A cover closes the cable channel in the side of a robot's lower arm, and comes off for repairs. Coordinates (x, z) lie in the arm's rim, from the shoulder axis, z toward the elbow; mm.

- Rim outline, tangent round circles (x, z, radius; minus is hollow): (0, 0, 61), (215, 158, −200), (343, 250, −330), (0, 445, 50), (526, 245, 600), (376, 125, 450).
- The rim's outer 3 mm is a groove 1.3 deep that holds a 2 mm foam loop.
- M4 threads, inside the loop: (39, 48), (8.5, 170), (8.5, 284), (34.5, 400), (−48.5, 400), (−66, 284), (−67.5, 170), (−61, 48).
- Cable clips, 27 wide at (−21, 70) and (−20, 330), stand 14.5 above the rim.
- Height above the rim: 36 at most.
- IP67, knocks from workpieces.
- 3,000 a year.

A thin dome over half a metre long, with eight bosses, suits pressure die casting in A380 at this volume. The wall is 2.5 mm at the crown and the rim, and thins to about 2.1 mm where the sides roll in. The rim is faced afterwards and the outside painted.

The crown rises 19 mm, which gives 16.5 mm inside and about 2 mm over the cable clips. Its sides roll in gently, so the casting leaves the die and nothing catches on the edge.

The cover stands on its screw bosses, metal to metal. That sets the foam's squeeze from 2 to 1.3 mm, however hard the screws are tightened. The screws lie inside the foam, so each hole needs its own seal. I drill it 4.3 mm and cut a spot face 7.2 across and 0.6 deep in the same set-up, which centres a 7 mm bonded washer on clean metal. The heads lie in pockets that open toward the edge, below the crown.

The part in CadQuery (millimetres):

```python
"""Cable cover. Its rim lies on z = 0 and its crown toward +z; x and y here are the brief's x and z."""

import math
import cadquery as cq

ARM_LENGTH = 445
BONDED = "Bonded seal washer"
WASHERS = {BONDED: (4.5, 7, 1)}
ARM_OUTLINE = [(0, 0, 61), (215, 158, -200), (343, 250, -330), (0, ARM_LENGTH, 50), (526, 245, 600), (376, 125, 450)]
ARM_SCREWS = [(39, 48), (8.5, 170), (8.5, 284), (34.5, 400), (-48.5, 400), (-66, 284), (-67.5, 170), (-61, 48)]
COVER_RISE = 19
COVER_ROLL = 41
COVER_WALL = 2.5
COVER_SEAT = 3.5
WASHER_SEAT = COVER_SEAT - WASHERS[BONDED][2]  # height of the washers' seats above the rim
SEAT_D, SEAT_DEPTH, SEALED_HOLE = WASHERS[BONDED][1] + 0.2, 0.6, 4.3
RECESS_R = 4.3


def band(circles, inset=0, z=0):
    """The wire of a band that runs anticlockwise round circles (x, y, radius), set in by inset, at height z."""
    rounds = [(x, y, r - inset) for x, y, r in circles]
    normals = []
    for (ax, ay, ra), (bx, by, rb) in zip(rounds, rounds[1:] + rounds[:1]):
        length = math.hypot(bx - ax, by - ay)
        normals.append(math.atan2(by - ay, bx - ax) - math.acos((ra - rb) / length))

    def on(k, t):
        x, y, r = rounds[k]
        return (x + r * math.cos(t), y + r * math.sin(t))

    path = cq.Workplane("XY", origin=(0, 0, z)).moveTo(*on(0, normals[-1]))
    for k, (_, _, r) in enumerate(rounds):
        start, end = normals[k - 1], normals[k]
        sweep = (end - start) % math.tau if r > 0 else -((start - end) % math.tau)
        if k > 0:
            path = path.lineTo(*on(k, start))
        path = path.threePointArc(on(k, start + sweep / 2), on(k, end))
    return path.close().val()


def dome(outline, rise, roll, wall=0):
    """A crown over the outline, which rolls in by roll as it rises; with wall, the room under it."""
    turns = [math.radians(t) for t in (0, 18, 36, 52, 66, 78, 86)]
    lean = math.tan(math.radians(12))
    sections = []
    for t in turns:
        h = (rise - wall) * math.sin(t)
        inset = wall + (roll - wall - rise * lean) * (1 - math.cos(t)) + h * lean
        sections.append(band(outline, inset, h))
    return cq.Workplane(obj=cq.Solid.makeLoft(sections))


def way_out(rim, x, y):
    """The direction from a point inside the rim to the nearest point of the rim."""
    p = cq.Vector(x, y, 0)
    vertex = cq.Vertex.makeVertex(x, y, 0)
    edge = min(rim.Edges(), key=lambda e: e.distance(vertex))
    if edge.geomType() == "LINE":
        start, along = edge.startPoint(), edge.tangentAt(0)
        return (start + along * (p - start).dot(along) - p).normalized()
    arm = p - edge.arcCenter()
    return (arm * (edge.radius() - arm.Length)).normalized()


def recesses(body, screws, rim, rise, seat, wall=0):
    """Cuts a pocket for each screw head down to seat, open toward the rim; with wall, leaves the bosses round them in a room."""
    floor = -1 if wall else seat
    for x, y in screws:
        out = way_out(rim, x, y) * 10
        slot = [(x, y, RECESS_R + wall), (x + out.x, y + out.y, RECESS_R + wall + 0.5)]
        pocket = cq.Solid.makeLoft([band(slot, 0, floor), band(slot, -rise / 25, rise + 2)], True)
        body = body.cut(cq.Workplane(obj=pocket))
    return body


def arm_cover_body(wall=0):
    body = dome(ARM_OUTLINE, COVER_RISE, COVER_ROLL, wall)
    return recesses(body, ARM_SCREWS, band(ARM_OUTLINE), COVER_RISE, WASHER_SEAT + SEAT_DEPTH, wall)


cover = arm_cover_body().cut(arm_cover_body(COVER_WALL))

# The bonded washers' spot faces in the floors of the recesses, and the screws' holes under them
seats = cq.Workplane("XY", origin=(0, 0, WASHER_SEAT)).pushPoints(ARM_SCREWS).circle(SEAT_D / 2).extrude(SEAT_DEPTH)
holes = cq.Workplane("XY").pushPoints(ARM_SCREWS).circle(SEALED_HOLE / 2).extrude(WASHER_SEAT)

result = cover.cut(seats).cut(holes)
```
